Pairs of cutting rollers in a pasta machine must turn against each other at equal speed. One gear sits on each of the four rollers, so 200,000 are needed yearly, and all four should be the same part.

The two axes of a pair are 16 mm apart. Each shaft end is 6.9 mm in diameter with one flat, 2.6 mm from the axis. The gear has 8 mm of length on the shaft, between a bush and a retaining clip, and it must slide on by hand. The crank drives one roller with up to 5 N m, of which half passes through the gears. They run slowly, greased, behind a closed cover. Cost matters more here than quiet running.

Equal speed on 16 mm centres gives a 16 mm pitch circle. I use 16 teeth of module 1 at 20°. Half of 5 N m puts 2,500 / 8 = 312 N on a tooth, and over the full 8 mm width that is about 312 / (8 × 0.295) = 130 MPa, which plain sintered steel carries.

Pressing and sintering suits the quantity, and it gives the flat in the bore for nothing, so there is no key or press fit. It asks for one outline along the whole axis, and the gear has just that. The bore is 7 mm with its flat at 2.65 mm, loose enough to slide on.

Tips are 18 mm and roots 13.5 mm across, so a tip clears the mate's root by 0.25 mm. Each tooth is 0.08 mm thinner than half the pitch, for backlash. Root corners are rounded to 0.3 mm, which helps both the tooth and the die.

The part in CadQuery (millimetres):

```python
"""Cutter gear."""

from math import acos, cos, degrees, hypot, radians, sin, sqrt, tan
import cadquery as cq


def toward(start, length, heading):
    return start[0] + length * cos(radians(heading)), start[1] + length * sin(radians(heading))


BUSH_PLAY = 0.1
SMALL_BUSH = (7, 10)
SMALL_JOURNAL = SMALL_BUSH[0] - BUSH_PLAY
CUTTER_GEAR = (1, 16, 20, 18, 13.5, 0.08, SMALL_JOURNAL, 8)
GEAR_PLAY = 0.1
GEAR_FLAT = 2.6

module, teeth, pressure, tip, root, backlash, seat, width = CUTTER_GEAR


def arcs(outline, points):
    """A curve through the points, as the chain of arcs that its die is cut to."""
    for k in range(0, len(points) - 1, 2):
        outline = outline.threePointArc(points[k + 1], points[k + 2])
    return outline


def gear_outline():
    """Teeth with radial flanks below the base circle, as a closed outline."""
    base = module * teeth / 2 * cos(radians(pressure))
    pitch = 360 / teeth

    def involute(angle):
        return degrees(tan(angle) - angle)

    def half_tooth(r):
        return (90 - degrees(backlash / module)) / teeth + involute(radians(pressure)) - involute(acos(base / r))

    radii = [base + (tip / 2 - base) * (k / 6) ** 2 for k in range(7)]
    foot = half_tooth(base)
    outline = cq.Workplane("XY").moveTo(*toward((0, 0), root / 2, -foot))
    for k in range(teeth):
        heading = k * pitch
        rising = [toward((0, 0), r, heading - half_tooth(r)) for r in radii]
        falling = [toward((0, 0), r, heading + half_tooth(r)) for r in reversed(radii)]
        outline = arcs(outline.lineTo(*rising[0]), rising)
        outline = outline.threePointArc(toward((0, 0), tip / 2, heading), falling[0])
        outline = arcs(outline, falling).lineTo(*toward((0, 0), root / 2, heading + foot))
        outline = outline.threePointArc(
            toward((0, 0), root / 2, heading + pitch / 2),
            toward((0, 0), root / 2, heading + pitch - foot),
        )
    return outline.close()


wheel = (
    gear_outline()
    .extrude(width)
    .edges("|Z")
    .filter(lambda e: abs(hypot(e.Center().x, e.Center().y) - root / 2) < 1e-4)
    .fillet(0.3 * module)
)

bore_radius = (seat + GEAR_PLAY) / 2
flat = GEAR_FLAT + GEAR_PLAY / 2
half_flat = sqrt(bore_radius ** 2 - flat ** 2)
bore = (
    cq.Workplane("XY")
    .moveTo(flat, half_flat)
    .threePointArc((-bore_radius, 0), (flat, -half_flat))
    .close()
    .extrude(width)
)

result = wheel.cut(bore)
```
